A robot mower keeps its battery and boards in a tray folded from 3 mm aluminium. At each of the four upright corners the folds leave a seam and small openings. This part closes one corner against rain and splashed clippings.

Datum: the corner of the two outer wall faces, x = 0 and y = 0, with the tray on the negative side; z from the ground.
- Walls at 90 degrees; tray underside at z = 95, with an outer bend radius of 6.
- A rim turns outward 23 mm, its underside at z = 247, with a 3 mm radius below it.
- Openings reach 6 mm from the corner along walls and floor, and 5 mm out into the rim. From there a seam 0.5 mm wide runs on to the rim's outer edge, and widens to 8.5 mm over the last 8 mm; sealant fills it.
- No load beyond handling. Outdoors all year.
- The same part must suit all four corners.
- 4,000 a year.

The job is to cover openings on four sides at once: two walls, the floor and the rim. At 4,000 a year one small mould pays, and ASA stands sun and rain.

The part is an angle 3 mm thick that runs 14 mm along each wall. The openings end at 6 mm, which leaves 8 mm of sound metal to bond to. Its foot turns under the floor, also 3 mm thick and 14 mm long, and follows the 6 mm bend. Outside, the lower edge along both walls is rounded to 9 mm, which keeps 3 mm round the bend. Left square, the plastic would be 6.7 mm thick there, over twice the wall, and would sink. At the top a 3.5 mm flange reaches 8 mm out under the rim, 3 mm past the opening there. The rim's seam runs on for another 15 mm, where only the sealant shuts it.

Foot and flange would lock the part in a mould that opened upward. Drawn along the corner's diagonal, the part needs no slide. But foot and flange run along that draw, the foot's underside for 13 mm, and truly level faces would drag in the mould. So each of these faces has 0.5 degrees of draft: the foot thins to 2.7 mm at its inner corner and the flange to 3.2 mm at its outer one. The foot lies against the floor for only 11 mm along the draw, so that opens 0.1 mm at its tip. The flange opens 0.2 mm under the rim at its outer corner. The adhesive fills both. The outer upright edge has a 4 mm radius. The shape is the same seen from either wall, so one part fits every corner.

The part in build123d (millimetres):

```python
"""Tub corner. Bonded over a corner of the tub, which lies at the origin, it shuts the seam and the bends' reliefs."""

import math
from build123d import *

TRIM_T = 3
SHEET = 3
TUB_Z = 95
RIM_Z = 250


def outline(points, plane=Plane.XY):
    """A face through corners (u, v) or (u, v, radius)."""
    face = Face(Wire.make_polygon([(p[0], p[1]) for p in points]))
    for u, v, *r in points:
        if r and r[0]:
            face = face.fillet_2d(r[0], [min(face.vertices(), key=lambda c: math.hypot(c.X - u, c.Y - v))])
    return plane * (face if face.normal_at().Z > 0 else -face)


def across(x):
    return Plane.YZ.offset(x)


def facing(y):
    """Sketch x and z at y; the normal points to -y."""
    return Plane.XZ.offset(-y)


def level(z):
    return Plane.XY.offset(z)


def along_walls(section):
    """What lies within a section seen along either wall."""
    return Solid.extrude(outline(section, facing(-50)), (0, 100, 0)) & Solid.extrude(outline(section, across(-50)), (100, 0, 0))


def along_draw(section):
    """Sketch the way out along the corner's diagonal, and z; it extrudes across the corner."""
    return Solid.extrude(outline(section, Plane((-30, 30, 0), x_dir=(1, 1, 0), z_dir=(1, -1, 0))), (60, -60, 0))


ledge = RIM_Z - SHEET
slope = math.tan(math.radians(0.5))  # draft along the diagonal, on which the part leaves its mould
# the foot's upper face falls by 1.5 slopes square to each wall, which is 0.53 degrees along the diagonal
wall = [(-50, TUB_Z - 66 * slope), (0, TUB_Z + 9 * slope, 2 * SHEET), (0, ledge, SHEET), (30, ledge), (30, 300), (-50, 300)]
# the rounded lower edge; it stands 0.05 outside the wall's face, so that it crosses the upright edge's radius cleanly
outside = [(-50, TUB_Z - TRIM_T), (3.05, TUB_Z - TRIM_T, 9), (3.05, 300), (-50, 300)]
under_flange = ledge - TRIM_T - 0.5
with BuildPart() as part:
    extrude(outline([(-14, -14), (3, -14), (3, 3, 4), (-14, 3)], level(TUB_Z - 4)), amount=ledge - TUB_Z + 4)
    add(along_walls(outside), mode=Mode.INTERSECT)
    flange = Solid.extrude(outline([(-14, -14), (8, -14), (8, 8, 4), (-14, 8)], level(ledge - 5)), (0, 0, 5))
    add(flange & along_draw([(-30, under_flange - 30 * slope), (30, under_flange + 30 * slope), (30, 300), (-30, 300)]))
    # draft under the foot and on top of the flange
    add(along_draw([(-30, TUB_Z - TRIM_T + 30 * slope), (30, TUB_Z - TRIM_T - 30 * slope), (30, ledge - 40 * slope), (-30, ledge + 20 * slope)]), mode=Mode.INTERSECT)
    add(along_walls(wall), mode=Mode.SUBTRACT)

result = part.part
```
